Inside each small door leaf of a delivery robot, a core must join the outer skin to the hinge shaft. Seen from the shaft's axis, the skin's rear face lies 5.5 mm in front, is 273 mm high and runs 126 mm to the free edge; a back panel has its front face 6.5 mm behind the axis. The shaft passes the leaf's full height, is 12 mm wide with a flat 4 mm in front of the axis, and has five 3.2 mm cross holes at 58 mm pitch, centred on mid-height. Beyond the axis a round plastic heel leaves 4.3 mm free at the skin. A person may push the free edge with 50 N. Half the leaves hang on the left and half on the right, 1,200 a year in all; keep them light, for small motors swing them.

The leaf gets its stiffness from depth, not from weight. A 1.5 mm aluminium sheet fills the space between skin and shaft, and flanges 12 mm deep at top, bottom and free edge make a shallow pan that the back panel closes. Skin and back are glued on.

The top and bottom flanges end 6.5 mm before the axis, so that the shaft runs past them with 0.5 mm to spare. From there only the flat sheet carries on, to 4.2 mm beyond the axis, inside the heel. With 50 N at the edge this strip sees 6.3 N m at the shaft's axis; over the 247 mm of height that the stud holes leave, that is 68 MPa, about a third of the alloy's yield.

Five pressed M3 studs go through the shaft, with their heads flush under the skin, so no fixing shows. But their holes lie only 4.2 mm from the sheet's edge, 1.4 mm less than the 5.6 mm or so that such studs ask for: pressed in freely they can bulge the edge, and the heel leaves it just 0.1 mm to spare. The heel bars a wider sheet, so the studs are pressed with this edge held against a steel stop, and any bulge is dressed back to 4.2 mm before the heel goes on. The pan is symmetrical about mid-height: turned over, it serves the other hand, and one flat pattern covers all 1,200.

CAD program (FreeCAD, mm):

```python
"""Leaf pan. Lies on the skin's back: x from the robot's middle, y up the leaf."""

import math
import FreeCAD as App
import Part
from FreeCAD import Vector


SIDES = (-1, 1)
STUD_D = 3
PIVOT = (127, 7.5)
LEAF_X = (0.75, PIVOT[0])
LEAF_Z = (7, 280)
PAN_T = 1.5
PAN_DEPTH = 12
PAN_FLANGE_X = 120.5
PAN_END_X = 131.2
LEAF_MID = sum(LEAF_Z) / 2
STUD_PITCH = 58
STUD_ZS = [LEAF_MID + k * STUD_PITCH for k in range(-2, 3)]


def fold(points, thickness, width):
    """Bent sheet, about its middle line; the inside radius is one thickness. The width is a vector, square to the line."""
    radius = 1.5 * thickness
    normal = Vector(width).normalize()
    ways = [(b - a).normalize() for a, b in zip(points, points[1:])]
    aside = lambda way, side: normal.cross(way) * (side * thickness / 2)
    faces = []
    for side in SIDES:
        edges = []
        here = points[0] + aside(ways[0], side)
        for corner, come, go in zip(points[1:], ways, ways[1:]):
            angle = come.getAngle(go)
            cut = radius * math.tan(angle / 2)
            inward = (go - come).normalize()
            centre = corner + inward * (radius / math.cos(angle / 2))
            first = corner - come * cut + aside(come, side)
            last = corner + go * cut + aside(go, side)
            middle = centre - inward * first.distanceToPoint(centre)
            edges.append(Part.LineSegment(here, first).toShape())
            edges.append(Part.Arc(first, middle, last).toShape())
            here = last
        edges.append(Part.LineSegment(here, points[-1] + aside(ways[-1], side)).toShape())
        faces.append(edges)
    start_cap, end_cap = [
        Part.LineSegment(*[end + aside(way, side) for side in SIDES]).toShape()
        for end, way in ((points[0], ways[0]), (points[-1], ways[-1]))
    ]
    outline = Part.Wire(faces[0] + [end_cap] + faces[1][::-1] + [start_cap])
    return Part.Face(outline).extrude(width)


PAN_TOP, PAN_EDGE = LEAF_Z[1] - LEAF_MID - 0.5, LEAF_X[0] + 0.5

half, bend, top, edge = PAN_T / 2, 2 * PAN_T, PAN_TOP, PAN_EDGE
start = edge + bend + 2
side_y = top - bend - 2
pan = fold([Vector(start, half - top, PAN_DEPTH), Vector(start, half - top, half), Vector(start, top - half, half), Vector(start, top - half, PAN_DEPTH)], PAN_T, Vector(PAN_FLANGE_X - start, 0, 0))
pan = pan.fuse(fold([Vector(edge + half, -side_y, PAN_DEPTH), Vector(edge + half, -side_y, half), Vector(PAN_END_X, -side_y, half)], PAN_T, Vector(0, 2 * side_y, 0))).removeSplitter()
# The studs are pressed with the sheet's edge held against a steel stop; any bulge is dressed back, to clear the heel
pan = pan.cut([Part.makeCylinder(STUD_D / 2, PAN_T + 2, Vector(PIVOT[0], z - LEAF_MID, -1)) for z in STUD_ZS])

result = pan
Part.show(result)
```
